A pool cleaner is carried by a slot in its nose: four fingers go in and hook forward under the lip. Please design the lining that keeps them off the works, and the pump from drawing water through the slot.

Datum: the brush hood's top face, on the line of its two 4.2 mm screw holes, 100 mm apart. The hood is 3.5 mm thick. The shell's slot, 164 x 35 mm with corners of 6 mm radius in front and 26 mm behind, starts 1 mm behind that line. The shell's underside is round about an axis 50 mm behind and 4.5 mm below: radius 73 mm up to 2.8 mm ahead of the line, 81 mm from 10.2 mm ahead, sloping between. A 2 mm rib crosses 3 mm ahead, its lower edge 42 mm up, and runs on past both sides. Two more ribs flank the slot, 172 mm apart.

Fingers need 25 mm below the rib. The shell takes the lift. Sun, chlorine; it must drain. 30,000 a year.

The lining carries only fingertips, so a 2.5 mm wall is enough. The floor has just that; the leaning walls come out at 2.7 to 2.8 mm, and the rear one at 3.2 mm. ASA stands sun and chlorine, and injection moulding gives the curved rim in one shot.

The floor's upper face lies 11.6 mm above the hood, which leaves 30 mm for the fingers under the rib. The pocket runs on forward below the lip, so that they can hook. All its walls lean outward toward the top, which also lets it leave the mould.

The rim follows the shell's underside at 0.1 mm, because a wider gap would let the pump draw water in there. Hood, lining and shell add up in that gap and can shift it by some 0.3 mm, so the mould's rim is to be matched to the first shells. The crossing rib drops into a notch in each side wall, with 0.4 mm of room round it.

Two bosses reach down to the hood and take 3.5 x 13 mm thread-forming screws from below. Their holes end inside the floor, so nothing sharp meets the fingers. The screws must not be longer: a 16 mm one would stand 0.9 mm out of the floor. Two 3 mm holes drain the pocket. The pump can still draw a little through the slot: these holes leave it 14 mm², the notches about 12 mm² and the gap along the rim about 43 mm².

CAD program (CadQuery, mm):

```python
"""Handle pocket. It lines the handle opening, and runs on under the nose so that the fingers hook.
The nose points to -y. The hood's top face lies at z = 91.5, and the line of its two screw holes at y = -200."""

import math
import cadquery as cq

WALL = 3  # shell
THICK = 3.5  # brush hood
THIN = 2.5  # small mouldings, such as this lining
DRAFT = 1  # degrees
SHUT = 0.1  # in the joints of the hull: what leaks in there goes round the filter
WHEELBASE = 300
AXLE_Y = WHEELBASE / 2
AXLE_Z = 87  # height of the axis that the nose is round about
NOSE_R = 84
DISH = 8  # the deck is sunk so far between the shoulders
DECK_Z = AXLE_Z + NOSE_R - DISH
DISH_Z = (140, 190)  # levels of the two outlines that bound the dish
DISH_LOW = ((116, -201, 14), (116, -20, 300), (70, 150, 5))
DISH_HIGH = ((166, -299, 64), (166, -13, 350), (116, 175, 5))
ARCH_Z = 88
LIP_RIB, LIP_RIB_T = (120, -203, 133.5), 2  # under the handle's lip: half length, y, lower edge; its thickness there
LIP_NOTCH_PLAY, LIP_NOTCH_LEAN = 0.4, 5  # its room in the side walls of the handle pocket
BIG_PILOT = 2.8
BIG_BOSS = 8
HOOD_TOP = ARCH_Z + THICK
POCKET_SCREWS = ((50, -200),)
POCKET = (((81, -215, 10), (81, -184, 14)), ((86.5, -222, 10), (86.5, -160, 30)))  # at its floor and at the deck
POCKET_Z = 100.6


def slope(degrees):
    return math.tan(math.radians(degrees))


def outline(corners, z, grow=0):
    """A closed wire at height z, symmetric about x = 0, through the front and rear corners (x, y, radius), moved outward by grow."""
    (x, front, r), (_, rear, s) = corners
    x, front, rear, r, s = x + grow, front - grow, rear + grow, r + grow, s + grow
    return (
        cq.Workplane("XY", origin=(0, 0, z))
        .moveTo(r - x, front)
        .lineTo(x - r, front)
        .tangentArcPoint((x, front + r), relative=False)
        .lineTo(x, rear - s)
        .tangentArcPoint((x - s, rear), relative=False)
        .lineTo(s - x, rear)
        .tangentArcPoint((-x, rear - s), relative=False)
        .lineTo(-x, front + r)
        .tangentArcPoint((r - x, front), relative=False)
        .close()
        .val()
    )


def posts(points, z0, z1, d, draft=DRAFT):
    """Bosses or core pins: d across at z0, narrowing toward z1."""
    height = abs(z1 - z0)
    cone = cq.Solid.makeCone(d / 2, d / 2 - height * slope(draft), height, cq.Vector(0, 0, z0), cq.Vector(0, 0, z1 - z0))
    return cq.Workplane("XY").pushPoints(points).eachpoint(lambda loc: cone.moved(loc))


def pilots(points, mouth, end, d):
    """Cored holes for tapping screws; they are d across 5 mm in."""
    return posts(points, mouth, end, d + 0.1, 0.6)


def paired(points):
    return [(side * x, y) for x, y in points for side in (1, -1)]


def nose(radius):
    """A round bar about the axis of the nose."""
    return cq.Workplane("YZ", origin=(-100, -AXLE_Y, AXLE_Z)).circle(radius).extrude(200)


def dish(sunk):
    """The front of the dish between the shoulders."""
    low, high = [(c[0][1] - sunk * 0.5, z - sunk * 0.9) for c, z in zip((DISH_LOW, DISH_HIGH), DISH_Z)]
    return (
        cq.Workplane("YZ", origin=(-100, 0, 0))
        .polyline([low, high, (-AXLE_Y, high[1]), (-AXLE_Y, low[1])])
        .close()
        .extrude(200)
        .cut(nose(NOSE_R - DISH - sunk))
    )


def lip_rib(grow=0, lean=DRAFT):
    """It runs on past the corners of the handle opening. Its edge is round, for the fingers."""
    (half, y, low), top = LIP_RIB, 146
    tip, root = LIP_RIB_T / 2, LIP_RIB_T / 2 + (top - low) * slope(lean)
    return (
        cq.Workplane("YZ", origin=(-half, 0, 0))
        .polyline([(y - tip, low), (y + tip, low), (y + root, top), (y - root, top)])
        .close()
        .offset2D(grow, "intersection")
        .extrude(2 * half)
        .faces("<Z")
        .edges("|X")
        .fillet(0.8 + grow)
    )


def pocket_body(sunk):
    body = cq.Solid.makeLoft([outline(POCKET[0], POCKET_Z + sunk, -sunk), outline(POCKET[1], DECK_Z + sunk, -sunk)], True)
    return cq.Workplane(obj=body).faces("<Z").edges().fillet(7 - sunk)


hood = HOOD_TOP
sunk = WALL + SHUT
pocket = (
    pocket_body(0)
    .intersect(nose(NOSE_R - sunk))
    .cut(dish(sunk))
    .union(posts(paired(POCKET_SCREWS), POCKET_Z + 1, hood, BIG_BOSS + 0.3))
    .cut(pocket_body(THIN))
    .cut(lip_rib(LIP_NOTCH_PLAY, LIP_NOTCH_LEAN))
    .cut(pilots(paired(POCKET_SCREWS), hood, POCKET_Z + 1.2, BIG_PILOT))
)
drains = cq.Workplane("XY", origin=(0, 0, POCKET_Z - 1)).pushPoints(paired([(25, -200)])).circle(1.5).extrude(5)
pocket = pocket.cut(drains)

result = pocket
```
